Design the metal centre of an idle wheel for a loaded workshop carrier. A bought press-on tyre goes round it: 300 outside, 90 wide, on a steel band bored 229.8. Inside, two sealed ball bearings 6212 C4 (60 x 110 x 22, with enlarged internal clearance) carry the wheel on a fixed pin. Their outer faces lie flush with the wheel's faces, and spacers outside them keep the inner rings in place, so the core has to hold the outer rings apart.

The wheel carries 22 kN at walking pace or less and gets sideways pushes as the caster swings round. The outer rings turn with the wheel and mustn't creep in their seats. Nothing else touches the core. 240 are needed each year.

Since the outer rings turn under a load of fixed direction, they need a tight fit. I grind both seats to 109.97, 0.03 under the bearing, and 22 deep so that the rings end flush. Between them a 100 bore leaves a shoulder 5 high and 46 long, which keeps the bearings apart and takes the side pushes.

The outside is 230 x 90. That is 0.2 over the tyre band's bore, so the tyre holds by its press fit alone. Larger chamfers on the rim and 1 mm ones at the seats lead tyre and bearings in.

The core is turned from S355 hollow bar. A cast core with a thin web would save part of its 23 kg, but it needs a pattern and the same machining afterwards. The solid ring also stays round under the tyre's squeeze, with 60 mm of wall over each bearing. But the squeeze of the band, which is 10 thick, closes the seats by nearly 0.02 more, so the outer rings end up about 0.05 tight. That is why the bearings must be C4: with normal clearance they would bind.

The model, in build123d:

```python
"""Caster wheel core."""

import math
from functools import cache
from build123d import *

EDGE = 1  # lead-in chamfer
RING_GRIP = 0.03
CASTER_W = 90
CASTER_CORE_D = 230
HUB_BEARING_OD = 110
HUB_BEARING_W = 22
HUB_SHOULDER = 100
LOWER_BEARING, UPPER_BEARING = (80, 140, 28.25, 26, 22), (70, 125, 26.25, 24, 21)  # of the caster's swivel, not used in this core: d, D, T, B, C
HUB_SEAT, LOWER_SEAT, UPPER_SEAT = (d - RING_GRIP for d in (HUB_BEARING_OD, LOWER_BEARING[1], UPPER_BEARING[1]))


def rims(part, d):
    """The circular edges of that diameter, from the lowest up."""
    return part.edges().filter_by(GeomType.CIRCLE).filter_by(lambda e: math.isclose(e.radius, d / 2)).sort_by(Axis.Z)


@cache
def make_caster_wheel_core():
    with BuildPart() as core:
        Cylinder(CASTER_CORE_D / 2, CASTER_W)
        chamfer(rims(core, CASTER_CORE_D), 2 * EDGE)
        Hole(HUB_SHOULDER / 2)
        with Locations((0, 0, -CASTER_W / 2), (0, 0, CASTER_W / 2)):
            Hole(HUB_SEAT / 2, HUB_BEARING_W)
        seats = rims(core, HUB_SEAT)
        chamfer([seats[0], seats[-1]], EDGE)
    return core.part


result = make_caster_wheel_core()
```
